On each side of a robot's upper arm, a flat seat surrounds an opening. One side hides a running belt drive, the other side cables. Both need closing, with a cover that a fitter can take off: two per robot, 1,600 a year.

Datum: the elbow axis on the seat, with y running from the belt motor's axis toward the elbow axis; mm.
- The motor's axis is at (0, -187.4).
- The seat's outer edge is an arc of about 62 radius round the elbow axis and about 54 round the motor's, with nearly straight sides.
- M4 threads: (0, 55.5), (0, -235.4), (±54, -42), (±50, -138) and (±27, 32).
- A pulley of 27 radius turns about the elbow axis, up to 15 above the seat. Nothing on the cable side stands higher.
- Dry indoor use, visible, flame-retardant.

The seat and its screws are symmetrical about the line between the two axes, so one shape fits both sides, and one injection tool makes all 1,600. I use PC-ABS V0, moulded in its final colour.

The rim has radii of 61.5 and 54, just inside the seat's edge. The cover is 20 high with a 2.5 mm wall, so the ceiling lies 17.5 above the seat and clears the pulley by 2.5. A chamfer 18 wide slopes from a 6 mm skirt to the flat top. It begins outside the pulley: at the elbow the flat still has a radius of about 39. Both creases are rounded.

Eight wells take the M4 heads on floors 4 thick. Inside, each well has a wall of 1.7, which also ties the floor to the shell. The two inner bosses stand 42 from the elbow axis, clear of the 27 mm pulley. Wells and skirt have draft and open straight.

The part in CadQuery (millimetres):

```python
"""Elbow cover."""

import math
import cadquery as cq

CLEARANCE = {2.5: 2.9, 3: 3.4, 4: 4.5, 5: 5.5, 6: 6.6}
COUNTERBORE = {3: 6.5, 4: 8, 5: 10, 6: 11}
DRAFT = math.tan(math.radians(1.1))
STAGE_3 = (5, 24, 32, 103)  # pitch, motor, reducer, belt


def centres(stage):
    """The distance between the shafts at which the belt is taut."""
    pitch, motor, reducer, belt = stage
    spare = (belt - (motor + reducer) / 2) * pitch
    step = (reducer - motor) * pitch / math.pi
    return round((spare + math.sqrt(spare**2 - 2 * step**2)) / 4, 1)


def both(*spots):
    """Each spot and its mirror image in the first coordinate."""
    return [(side * a, b) for a, b in spots for side in (1, -1)]


ARM_HEAD = 64.5
ARM_BELLY = 57
ELBOW_COVER = [(0, 0, ARM_HEAD - 3), (0, -centres(STAGE_3), ARM_BELLY - 3)]  # (x, y, radius) from the elbow axis
ELBOW_COVER_SCREWS = [(0, 55.5), (0, -centres(STAGE_3) - 48), *both((54, -42), (50, -138))]
ELBOW_COVER_POSTS = both((27, 32))
COVER_WALL, COVER_FLOOR = 2.5, 4


def outline(level, circles, inset=0):
    """The wire of a string drawn taut round the upper and the lower circle (x, y, radius)."""
    (_, y1, r1), (_, y2, r2) = circles
    sin = (r1 - r2) / (y1 - y2)
    cos = math.sqrt(1 - sin**2)
    r1, r2 = r1 - inset, r2 - inset
    return (
        cq.Workplane("XY", origin=(0, 0, level))
        .moveTo(r1 * cos, y1 - r1 * sin)
        .threePointArc((0, y1 + r1), (-r1 * cos, y1 - r1 * sin))
        .lineTo(-r2 * cos, y2 - r2 * sin)
        .threePointArc((0, y2 - r2), (r2 * cos, y2 - r2 * sin))
        .close()
        .val()
    )


def crowned(rim, skirt, height, bevel, inset):
    """A skirt, a broad chamfer and a flat, with both creases rounded; with an inset, the room under them."""
    crease = skirt - 0.4 * inset
    sections = [
        outline(0, rim, inset),
        outline(crease, rim, inset + 2 * DRAFT * skirt),
        outline(height - inset, rim, bevel + 0.4 * inset),
    ]
    return (
        cq.Workplane(obj=cq.Solid.makeLoft(sections, True))
        .faces(">Z").edges().fillet(12 - inset)
        .edges().filter(lambda e: abs(e.Center().z - crease) < 1e-3).fillet(6 - inset)
    )


def columns(spots, radius, bottom, top, spread):
    """A column at each spot, which widens by spread towards the top."""
    column = cq.Solid.makeCone(radius, radius + spread, top - bottom, cq.Vector(0, 0, bottom))
    return cq.Workplane("XY").pushPoints(spots).eachpoint(column)


def with_wells(skin, room, spots, size, height):
    well = COUNTERBORE[size] / 2
    holes = (
        cq.Workplane("XY", origin=(0, 0, -1))
        .pushPoints(spots)
        .circle(CLEARANCE[size] / 2)
        .extrude(COVER_FLOOR + 2)
    )
    outside = skin.cut(columns(spots, well, COVER_FLOOR, height + 1, height * DRAFT)).cut(holes)
    inside = room.cut(columns(spots, well + 1.7, -1, height + 1, height * DRAFT))
    return outside, inside


skin, room = (crowned(ELBOW_COVER, 6, 20, 18, inset) for inset in (0, COVER_WALL))
outside, inside = with_wells(skin, room, ELBOW_COVER_SCREWS + ELBOW_COVER_POSTS, 4, 20)

result = outside.cut(inside)
```
